A spray lance slides fore and aft under a cleaning drone, and the operator fixes it by hand where he wants it. Needed: the piece that hangs the lance from the landing gear and grips it.

- Datum: lance axis. The lance is a carbon tube 24 mm across.
- A 30 mm aluminium cross tube runs at right angles, its axis 38 mm above.
- Two straps pass over the cross tube, 8.5 mm either side of the lance's plane. Their 4.5 mm holes are 20.5 mm fore and aft of the tube's axis.
- A cam lever with a 5 mm bolt supplies the squeeze; it needs flat faces 22 mm apart, 21 mm below the lance.
- The jet pushes the lance back with 50 N. If the grip slips, 32 mm collars on the lance hit this part's end faces.
- Water and grit.

200 a year.

Gripping a carbon tube calls for an even, light squeeze. At a friction of 0.2, 50 N needs only 250 N of total pressure. The bore is 24.1 mm and 50 mm long, with a 1.5 mm slit from it down through the foot. The cam bolt crosses the foot and draws the jaws together.

A solid block would be too stiff for a hand lever. Two 10 mm pockets, open to the bore, thin the jaws to 4 mm, where they flex. They stop 3 mm short of the front face, so the front collar meets a face broken only by the slit when the jet pushes the lance back.

The top is a half-round saddle for the cross tube. It ends 0.5 mm below the tube's axis, so the straps can pull it tight. Four M4 threads, 10 mm deep, take their screws. The grip must resist 50 N × 38 mm = 1.9 N m of twist from the jet, and about 2 N m more from the lance's weight when it is fully forward.

At 200 a year it is milled from 6061-T6 and anodised.

The model, in CadQuery:

```python
"""Lance block. The origin is on the lance's axis, midway along the block; y points up and z forward."""

import math
import cadquery as cq

CLEAR = {3: 3.4, 4: 4.5, 5: 5.5}
TAP_DRILL = {3: 2.5, 4: 3.3, 5: 4.2, 8: 6.8}
SPLIT = 0.5
GEAR_D = 30
SLIT = 1.5
LANCE_D = 24
LANCE_DROP = 38
LANCE_SEAT = LANCE_D + 0.1
BORE_CHAMFER = 0.5
JAW_RELIEF = (10, 12.5, 27, 3)  # diameter, radius, angle and end wall of two pockets that thin the block's jaws to 4
BLOCK_L, BLOCK_TOP_W, BLOCK_W, BLOCK_FOOT, BLOCK_BOLT_Z, BLOCK_THREAD = 50, 32, 48, (11, -27.5), -21, 10
STRAP_SCREW = 20.5
STRAP_X = 8.5
CORNER_R = {6: 3.2, 10: 5.2, 14: 7.2}  # inside corners, by the end mill that leaves them


def polar(r, angle):
    return r * math.cos(math.radians(angle)), r * math.sin(math.radians(angle))


def lance_block_body():
    top, (foot, bottom) = LANCE_DROP - SPLIT, BLOCK_FOOT
    half = [(foot, bottom), (foot, -11.5), (BLOCK_W / 2, -4), (BLOCK_W / 2, 0), (BLOCK_TOP_W / 2, 16), (BLOCK_TOP_W / 2, top)]
    return (
        cq.Workplane("XY", origin=(0, 0, -BLOCK_L / 2))
        .polyline([*half, *[(-x, y) for x, y in reversed(half)]])
        .close()
        .extrude(BLOCK_L)
        .edges("|Z")
        .filter(lambda e: round(e.Center().y, 1) in (half[1][1], half[4][1]))
        .fillet(CORNER_R[14])
    )


STRAP_SCREWS = [(z, x) for x in (-STRAP_X, STRAP_X) for z in (-STRAP_SCREW, STRAP_SCREW)]
JAW_POCKETS = [polar(JAW_RELIEF[1], a) for a in (JAW_RELIEF[2], 180 - JAW_RELIEF[2])]

block = lance_block_body()
for plane, z in (("XY", BLOCK_L / 2), ("YX", -BLOCK_L / 2)):
    block = (
        block.copyWorkplane(cq.Workplane(plane, origin=(0, 0, z)))
        .pushPoints([(0, 0)])
        .cskHole(LANCE_SEAT, LANCE_SEAT + 2 * BORE_CHAMFER, 90)
    )

pockets = (
    cq.Workplane("XY", origin=(0, 0, -BLOCK_L / 2))
    .pushPoints(JAW_POCKETS)
    .circle(JAW_RELIEF[0] / 2)
    .extrude(BLOCK_L - JAW_RELIEF[3])
)
slit = cq.Workplane("XY", origin=(0, -LANCE_DROP, 0)).box(SLIT, LANCE_DROP, BLOCK_L, centered=(True, False, True))

block = (
    block.cut(pockets)
    .cut(slit)
    .copyWorkplane(cq.Workplane("YZ", origin=(BLOCK_W / 2, 0, 0)))
    .pushPoints([(LANCE_DROP, 0)])
    .hole(GEAR_D)
    .copyWorkplane(cq.Workplane("YZ", origin=(BLOCK_W / 2, 0, 0)))
    .pushPoints([(BLOCK_BOLT_Z, 0)])
    .hole(CLEAR[5])
    .copyWorkplane(cq.Workplane("ZX", origin=(0, LANCE_DROP - SPLIT, 0)))
    .pushPoints(STRAP_SCREWS)
    .cboreHole(TAP_DRILL[4], 4, BLOCK_THREAD, BLOCK_THREAD + 3)
)

result = block
```
